Holds a standard steering servo on its side on a small boat's foredeck. Datum: x from the centreline to starboard, y from the stern, z up; the deck is at z 76.

- Deck threads: M3 at (±21, 604) and (±21, 636).
- Servo body: x −12 to 21, y 602 to 642, z 86 to 106.
- Its tabs' port faces lie at x 13; four holes at y 598 and 646, z 91 and 101; 2.9 mm tapping screws from starboard.
- A hatch cover ends at y 587, with two small ears round (±23, 593).
- The axle bracket's foot, 3 mm thick, covers the deck from y 646; its rib starts at y 654. Steering cranks turn about (±22, 652).
- The steering rod pulls with up to 77 N along y, at x 35.5, z 107, when the servo's horn is swung its full 38°; with the horn upright it is 57 N at z 110.
- Spray, mud, sun.
- Make 10 a year.

At full swing the rod's pull tips the mount with 77 N × 31 mm = 2.4 N m. Over screw rows 32 mm apart that is about 37 N a screw, so a 3 mm base plate in PETG is enough. It prints with the plate on the bed and supports under the forward post.

- The plate is 52 × 45 mm and ends at y 644, short of the bracket's foot.
- Two ribs, 4 mm thick, carry the servo's body at z 86.
- Two posts, 11 × 7.5 mm, rise to z 106 behind the tabs, with 0.25 mm play to the body. Each has two 2.3 mm pilot holes, 9 deep, for the tab screws.
- The forward post must reach y 650, over the bracket's foot. It therefore starts at z 79, on top of that foot, and a short block ties it to the plate.

CAD program (FreeCAD, mm):

```python
"""Servo mount."""

import FreeCAD as App
import Part
from FreeCAD import Vector

X = Vector(1, 0, 0)
Z = Vector(0, 0, 1)
HANDS = (1, -1)
M3_CLEAR = 3.4
TAPPING_PILOT = 2.3
RUN = 0.25
DECK = 76
SERVO = (33, 40, 20)
SERVO_Y = 622
SERVO_Z = 96
SERVO_X = -12
SERVO_TAB_X = 13
SERVO_HOLES = [(a * 24, b * 5) for a in HANDS for b in HANDS]
MOUNT_PLATE, MOUNT_SCREWS = (26, 599, 644, 3), [(s * 21, y) for s in HANDS for y in (604, 636)]


def block(xs, ys, zs):
    low, high = sorted(ys)
    return Part.makeBox(xs[1] - xs[0], high - low, zs[1] - zs[0], Vector(xs[0], low, zs[0]))


def rounds(places, way, d, length):
    """Bosses or holes that start at the places and run along way."""
    return [Part.makeCylinder(d / 2, length, Vector(*p), way) for p in places]


def span(half, middle=0):
    return middle - half, middle + half


half, aft, fore, thick = MOUNT_PLATE
posts, bed, reach = (SERVO_TAB_X - 11, SERVO_TAB_X), SERVO_Z - SERVO[2] / 2, SERVO[1] / 2 + RUN

plate = block(span(half), (aft, fore), (DECK, DECK + thick))
plate = plate.makeFillet(4, [e for e in plate.Edges if e.BoundBox.ZLength > thick / 2])

solids = []
for x in (SERVO_X, posts[1] - 4):
    solids.append(block((x, x + 4), span(reach, SERVO_Y), (DECK, bed)))
for s in HANDS:
    solids.append(block(posts, (SERVO_Y + s * reach, SERVO_Y + s * (reach + 7.5)), (DECK + thick if s > 0 else DECK, SERVO_Z + SERVO[2] / 2)))
solids.append(block(posts, (fore - 4, fore + 1), (DECK, DECK + thick)))
part = plate.multiFuse(solids).removeSplitter()

holes = rounds([(SERVO_TAB_X, SERVO_Y + y, SERVO_Z + z) for y, z in SERVO_HOLES], -X, TAPPING_PILOT, 9)
holes += rounds([(x, y, DECK) for x, y in MOUNT_SCREWS], Z, M3_CLEAR, thick)

result = part.cut(holes).removeSplitter()
Part.show(result)
```
